Two small sensors on a slide need a common base under the rail: a home switch and an ultrasonic module.

Datum: the base's centre on the rail's middle line, at the rail's underside; x along the rail, y rearward. The rail is 42 wide, with a slot 6.2 wide, lips 2 mm thick and 6.5 deep in all, for M5 sliding nuts. The bench lies 9 mm below. A neighbouring foot begins at x = 40.5.

The switch's bracket takes M3 screws at (−28.5, 26.1) and (−16.5, 26.1). The module's takes them at (±20, 93), and its foot ends at y = 98. Both brackets are 2 mm thick, held by M3 × 6 screws from above. Their leads pass (−35, 49.5) and need tying down there.

The loads are only knocks, but the base must stay square to the rail. 300 a year, indoors.

The screws set the thickness. An M3 × 6 through a 2 mm bracket reaches 4 mm down, so a 5 mm plate gives it full thread and still stays 4 mm clear of the bench.

The plate is 80 mm wide and runs from the rail's front edge to y = 102, just past the module's bracket. It leaves 0.5 mm to the foot. I cut it by laser from 6061-T6, then drill and tap it in one set-up.

Two M5 screws at x = ±21 hold it to the slot nuts. Shallow counterbores leave 4.3 mm under their heads. Screws alone would let it twist, so holes at ±33 take two pressed 6 mm dowels that stand in the slot. Their 0.2 mm of play over 66 mm is less than 0.2°.

Two 3.2 mm holes, 8 mm apart, take a cable tie. A window of 60 × 22 mm saves about 18 g.

CAD program (CadQuery, mm):

```python
"""Sensor seat. z = 0 is its underside; the brief's datum, the rail's underside, lies at z = 5."""

import cadquery as cq

CLEAR = {2: 2.4, 3: 3.4, 4: 4.5, 5: 5.5, 6: 6.6}  # clearance holes, by thread
DOWEL_PRESS = 0.02  # a pressed dowel's hole is reamed so much under
FOOT_L = 62
FOOT_REAR = 102  # rear edge of the neighbouring foot, and of this plate
FOOT_X = (-298, 404)
FOOT_CBORE_D = 10.5
SLOT_GRIP = 4.3
SLOT_PIN_D = 6
SEAT_L, SEAT_T, SEAT_R = 80, 5, 2
SEAT_SCREW_X, SEAT_PIN_X = 21, 33
SEAT_WINDOW, SEAT_WINDOW_Y = (60, 22, 5), 58
STRAP_X = -35
STRAP_Y = 49.5
STRAP_SPAN = 8
STRAP_HOLE_D = 3.2
STRAP_HOLES = [(STRAP_X, STRAP_Y + s * STRAP_SPAN / 2) for s in (-1, 1)]
SEAT_X = FOOT_X[0] - FOOT_L / 2 - SEAT_L / 2 - 0.5
RAIL_W = 42
SWITCH_X = -392
SWITCH_Y = 39.3
SWITCH_SIZE = (19.8, 6.4, 10.2)
SWITCH_FOOT_HOLES = [(-6, -10), (6, -10)]
SWITCH_BRACKET_Y = SWITCH_Y - SWITCH_SIZE[1] / 2
SENSOR_FOOT_HOLES = [(-20, -13), (20, -13)]
SENSOR_BRACKET_Y = 80
SEAT_THREADS = [(SWITCH_X - SEAT_X + x, SWITCH_BRACKET_Y + y) for x, y in SWITCH_FOOT_HOLES] + [(x, SENSOR_BRACKET_Y - y) for x, y in SENSOR_FOOT_HOLES]


def rounded_plate(length, width, radius, y):
    return (
        cq.Workplane("XY")
        .center(0, y)
        .rect(length, width)
        .extrude(SEAT_T)
        .edges("|Z")
        .fillet(radius)
    )


seat = rounded_plate(SEAT_L, FOOT_REAR + RAIL_W / 2, SEAT_R, (FOOT_REAR - RAIL_W / 2) / 2)
seat = seat.cut(rounded_plate(*SEAT_WINDOW, SEAT_WINDOW_Y))

seat = (
    seat.faces(">Z")
    .workplane(origin=(0, 0, 0))
    .pushPoints(SEAT_THREADS)
    .hole(3)
    .faces(">Z")
    .workplane(origin=(0, 0, 0))
    .pushPoints(STRAP_HOLES)
    .hole(STRAP_HOLE_D)
    .faces(">Z")
    .workplane(origin=(0, 0, 0))
    .pushPoints([(-SEAT_PIN_X, 0), (SEAT_PIN_X, 0)])
    .hole(SLOT_PIN_D - DOWEL_PRESS)
    .faces("<Z")
    .workplane(origin=(0, 0, 0))
    .pushPoints([(-SEAT_SCREW_X, 0), (SEAT_SCREW_X, 0)])
    .cboreHole(CLEAR[5], FOOT_CBORE_D, SEAT_T - SLOT_GRIP)
)

result = seat
```
